The lid of a turnstile's base carries the slewing ring; drive, lock and sensors work through it. Origin: slewing axis, x towards the coil car.
- Below: a drum 1,420 across.
- Above: a ring seat 1,060 across, with 36 M20 bolts on 978, the first 5° from x, drawn to 550 N m. Tipping moment 112 kN m.
- Drive, from below at (−300, 0): pinion 180 across; carrier with a 270 × 380 tongue, its corners cut off by 40 at 45°, which slides along x to set backlash; M20 at ±70, ±160 from its centre; jack blocks with M10 at (−144.5, ±100 and ±140).
- Lock at radius 640, −60°: guide 95 across, boss 180. Stations are read here.
- Greasing pinion, 150 across, raised on a hatch at (0, 315), four M8 on 182, at 45° to x.
- Sensors at (±120, 560) and (0, 630), cabled from below; bridge screws M8 at (±179, 595).
- Central access to the teeth, with a guard on four M8 on 270, the first on x.
- 10 a year.

Most of this plate's shape is holes that must agree with each other. It is flame cut from 50 mm S235. The seats and main bores are machined after welding, which would otherwise pull them out of place.

Tipping pulls on the worst ring bolt with 4 × 112 / (36 × 0.978) = 13 kN, against a preload of about 550 / (0.2 × 0.02) = 137 kN. Only the lower 30 mm of each hole is threaded. The clear 20 above gives the bolt more length to stretch, so it keeps its preload better.

The lock's boss reaches radius 730, past the 710 disc, so a lug runs out to 780. A small notch in its tip marks the station.

Underneath, a recess 3 deep and 380.2 wide guides the drive's tongue with 0.2 play, and is 6 longer than the tongue. The pinion passes a 200 hole. The greasing pinion passes a 156 bore, which also centres its hatch. A 240 hole in the middle gives access to the teeth.

The part in CadQuery (millimetres):

```python
"""Top plate."""

import math
import cadquery as cq

PLATE_T = 40
DRUM_R = 710
TOP_T = 50
SKID = (475, 240, 10)
REAR_HOLE = (90, 360, 200, 220)  # a window in the drum below, not in this plate; only its angle is used here
DRIVE_HOLE = (180, 310, 370, PLATE_T + SKID[2])  # likewise, the drum's window for the drive
REAR_ANGLE, DRIVE_ANGLE = REAR_HOLE[0], DRIVE_HOLE[0]
MANHOLE_D = 240
GEAR_GUARD_PCD = 270
LOCK_ANGLE, LOCK_R = -60, 640
LUG_R, LUG_W, LUG_ROOT_W = 780, 274, 360
MARK_W, MARK_DEPTH = 6, 2
GUIDE_D = 95
OUTER_PCD = 978
OUTER_BOLTS = 36
OUTER_THREAD_L = 30
REGISTER_PLAY = 0.2
MODULE = 10
RING_TEETH = 75
PINION_TEETH = 15
DRIVE_R = MODULE * (RING_TEETH - PINION_TEETH) / 2
DRIVE_PLATE = (270, 390, 28)
DRIVE_BOLTS = (140, 320)
TONGUE_W = 380
DRIVE_SEAT_DEPTH = 3
DRIVE_SEAT_CORNER = 35
DRIVE_PASS_D = 200
DRIVE_SEAT = (DRIVE_PLATE[0] + 6, TONGUE_W + REGISTER_PLAY)  # the drive carrier's tongue slides in it, toward the ring's teeth
JACK_BLOCK = (25, 70, 30)
JACK_BLOCK_SCREWS = 40
JACK_SPAN = 240
JACK_GAP = 8
WHEEL_TEETH = 12
HATCH_D = 156
HATCH_PCD = 182
INDEX_R = 560
ARM_SENSOR_R = 630
SENSOR_SPAN = 240
SENSOR_PASS_D = 30
BRIDGE_R = (INDEX_R + ARM_SENSOR_R) / 2
BRIDGE_SCREWS = 358
THREAD = {4: (0.7, 4.5), 5: (0.8, 5.5), 6: (1, 6.6), 8: (1.25, 9), 10: (1.5, 11), 12: (1.75, 13.5), 16: (2, 17.5), 20: (2.5, 22), 24: (3, 26), 30: (3.5, 33)}
TAP_DEPTH = {5: 12, 6: 14, 8: 20, 10: 24, 12: 25, 16: 26}
TAP_RUNOUT = 3  # pitches that the drill goes deeper


def turned(angle, z=0):
    return cq.Workplane("XY").transformed(offset=(0, 0, z), rotate=(0, 0, angle))


LOCK = turned(LOCK_ANGLE)
REAR = turned(REAR_ANGLE)
DRIVE = cq.Workplane("XY").center(
    DRIVE_R * math.cos(math.radians(DRIVE_ANGLE)), DRIVE_R * math.sin(math.radians(DRIVE_ANGLE))
)
POST = REAR.center(MODULE * (RING_TEETH - WHEEL_TEETH) / 2, 0)
INDEXERS = [(INDEX_R, -SENSOR_SPAN / 2), (INDEX_R, SENSOR_SPAN / 2), (ARM_SENSOR_R, 0)]
JACK_X = (DRIVE_PLATE[0] + JACK_BLOCK[0]) / 2 + JACK_GAP
JACK_HOLES = [(JACK_X, (i * JACK_SPAN + j * JACK_BLOCK_SCREWS) / 2) for i in (-1, 1) for j in (-1, 1)]


def tap(holes, d, side=1):
    """A blind coarse thread."""
    pitch, depth = THREAD[d][0], TAP_DEPTH[d]
    thread = holes.circle(d / 2).extrude(side * depth)
    drill = holes.circle((d - pitch) / 2).extrude(side * (depth + TAP_RUNOUT * pitch))
    return thread.union(drill)


def lug_outline(disc_r, tip_r, tip_w, root_w):
    root = math.sqrt(disc_r**2 - (root_w / 2) ** 2) - 1
    return [(root, -root_w / 2), (tip_r, -tip_w / 2), (tip_r, tip_w / 2), (root, root_w / 2)]


plate = (
    cq.Workplane("XY")
    .circle(DRUM_R)
    .extrude(TOP_T)
    .union(LOCK.polyline(lug_outline(DRUM_R, LUG_R, LUG_W, LUG_ROOT_W)).close().extrude(TOP_T))
    # station mark, read against pointers on the turning head
    .cut(LOCK.center(LUG_R, 0).rect(2 * MARK_DEPTH, MARK_W).extrude(TOP_T))
    .cut(cq.Workplane("XY").circle(MANHOLE_D / 2).extrude(TOP_T))
)

# tapped only below, which leaves the bolts more length to stretch
plate = (
    plate.copyWorkplane(cq.Workplane("XY", origin=(0, 0, TOP_T)))
    .polarArray(OUTER_PCD / 2, 180 / OUTER_BOLTS, 360, OUTER_BOLTS)
    .cboreHole(20, THREAD[20][1], TOP_T - OUTER_THREAD_L)
)

plate = (
    plate.cut(LOCK.center(LOCK_R, 0).circle(GUIDE_D / 2).extrude(TOP_T))
    .cut(DRIVE.circle(DRIVE_PASS_D / 2).extrude(TOP_T))
    .cut(DRIVE.rarray(*DRIVE_BOLTS, 2, 2).circle(20 / 2).extrude(TOP_T))
    .cut(REAR.pushPoints(INDEXERS).circle(SENSOR_PASS_D / 2).extrude(TOP_T))
    .cut(tap(turned(REAR_ANGLE, TOP_T).pushPoints([(BRIDGE_R, s * BRIDGE_SCREWS / 2) for s in (-1, 1)]), 8, -1))
    .cut(POST.circle(HATCH_D / 2).extrude(TOP_T))
    .cut(DRIVE.rect(*DRIVE_SEAT).extrude(DRIVE_SEAT_DEPTH).edges("|Z").fillet(DRIVE_SEAT_CORNER))
    .cut(tap(DRIVE.pushPoints(JACK_HOLES), 10))
    .cut(tap(cq.Workplane("XY").polarArray(GEAR_GUARD_PCD / 2, 0, 360, 4), 8))
    .cut(tap(POST.polarArray(HATCH_PCD / 2, 45, 360, 4), 8))
)

result = plate
```
